- Function: anchors the cable's aramid yarn to the plastic rear body of a small fibre plug, and seats the ferrule spring.
- Datum: the post's front face, distances toward the cable in mm.
- Spring on the front face: 2.3 outside, 1.6 inside, 5.5 N.
- A tube of 1.5 outside diameter enters at the front, ends at 8.3 inside the post and slides 1.15 further back. The fibre's buffer, 0.9 across, runs on through the tail.
- The nylon body surrounds the post from 0 to 4.0 on every side. The post must not pull out or turn.
- Elastomer boot: its lip, 3.6 bore, sits at 5.2 to 5.9 and must be held from slipping back. Room behind the lip is 4.4 across.
- Yarn, 0.1 thick, is clamped on the post by a sleeve of 3.4 bore that starts at 6.9. The cable jacket begins at 11.9.
- Cable pull 70 N; the post must also bear the squeeze of the crimp.
- Quantity: 500,000 a year.

The crimp squeezes a thin tube that must not give way, so the post is metal: free-cutting brass, turned, knurled and parted off in one set-up, then nickel-plated. A smooth post could turn, with only the nylon's shrinkage to hold it, so a straight knurl runs from 0 to 1.0: 23 grooves, 0.15 deep, which the nylon fills. Its crests are no higher than the 3.6 diameter, so that the mould still fits. The knurl stops 0.4 short of the groove behind it, to leave the shoulder that takes the pull whole.

The bore is 1.8, which clears the sliding tube by 0.15 all round. The front is 3.6 across, with a groove 1.1 wide and 0.4 deep for the nylon to fill. The pull and the spring bear on its shoulder at 75.5 / 4.0 mm² = 19 MPa.

A rib 4.3 in diameter starts at 5.9, just behind the boot's lip, and holds it by 0.35 all round. The rib slopes down to the 3.2 post, which with 0.1 of yarn fills the sleeve's bore. A groove 1.5 wide and 2.7 in diameter lets the crimp lock the yarn and still leaves a wall of 0.45. Three V-shaped rings, 0.15 deep, at 7.5, 7.9 and 10.2, lie across the pull and bite the yarn; the wall under them is 0.55. The tail is chamfered and ends at 10.9, short of the jacket.

The model, in CadQuery:

```python
"""LC crimp post. z runs from the plug's nose toward the cable; the post's front face, where the spring seats, is at z = 13.8.
A straight knurl keys the front into the nylon, and rings at the tail bite the yarn."""

import cadquery as cq

NECK_D, RIB_D, POST_D, PASSAGE_D = 3.6, 4.3, 3.2, 1.8
RIB_START, RIB_LAND, POST_START, POST_END = 1.2, 0.3, 2.2, 6.2
WAIST_D, WAIST_START, WAIST_W = 2.7, 3.6, 1.5  # the groove that the yarn is crimped into
EDGE = 0.15
FRONT_RINGS, REAR_RINGS = (2.8, 3.2), (5.5,)  # they bite the yarn, before and behind its groove
LC_END = 18.5
LC_HUB_END = 8.0
LC_SPRING = {"wire": 0.35, "outer": 2.3, "active_coils": 9, "free_length": 8.1, "fitted_length": 5.8}  # 5.5 N mated
LC_ANCHOR = 15.2
LC_ANCHOR_W = 1.1
LC_ANCHOR_D = 2.8
LC_KNURL_L, LC_KNURL_DEPTH, LC_KNURL_GROOVES = 1.0, 0.15, 23  # stops short of the anchor groove's shoulder
LC_POST_START = LC_HUB_END + LC_SPRING["fitted_length"]


def section(steps):
    """Half section of a round piece, from (diameter, z) pairs."""
    return cq.Workplane("XZ").polyline([(d / 2, z) for d, z in steps]).close()


def rings(places):
    """V-shaped rings in the post's outline."""
    return [step for z in places for step in ((POST_D, z - EDGE), (POST_D - 2 * EDGE, z), (POST_D, z + EDGE))]


def crimp_post(lip):
    """Neck and rib for the boot's lip, then the post with its groove."""
    steps = [(NECK_D, RIB_START), (RIB_D, RIB_START), (RIB_D, RIB_START + RIB_LAND), (POST_D, POST_START),
             *rings(FRONT_RINGS), (POST_D, WAIST_START), (WAIST_D, WAIST_START),
             (WAIST_D, WAIST_START + WAIST_W), (POST_D, WAIST_START + WAIST_W), *rings(REAR_RINGS),
             (POST_D, POST_END - EDGE), (POST_D - 2 * EDGE, POST_END)]
    return [(d, lip + z) for d, z in steps]


LC_POST = [(NECK_D, LC_POST_START), (NECK_D, LC_ANCHOR), (LC_ANCHOR_D, LC_ANCHOR), (LC_ANCHOR_D, LC_ANCHOR + LC_ANCHOR_W),
           (NECK_D, LC_ANCHOR + LC_ANCHOR_W), *crimp_post(LC_END)]

post = section([(PASSAGE_D, LC_POST_START), *LC_POST, (PASSAGE_D, LC_END + POST_END)]).revolve(360, (0, 0), (0, 1))

# The knurl's grooves, which the nylon fills, so that the post can't turn
knurl = (cq.Workplane("XY", origin=(0, 0, LC_POST_START)).polarArray(NECK_D / 2, 0, 360, LC_KNURL_GROOVES)
         .polygon(4, 2 * LC_KNURL_DEPTH).extrude(LC_KNURL_L))

result = post.cut(knurl)
```
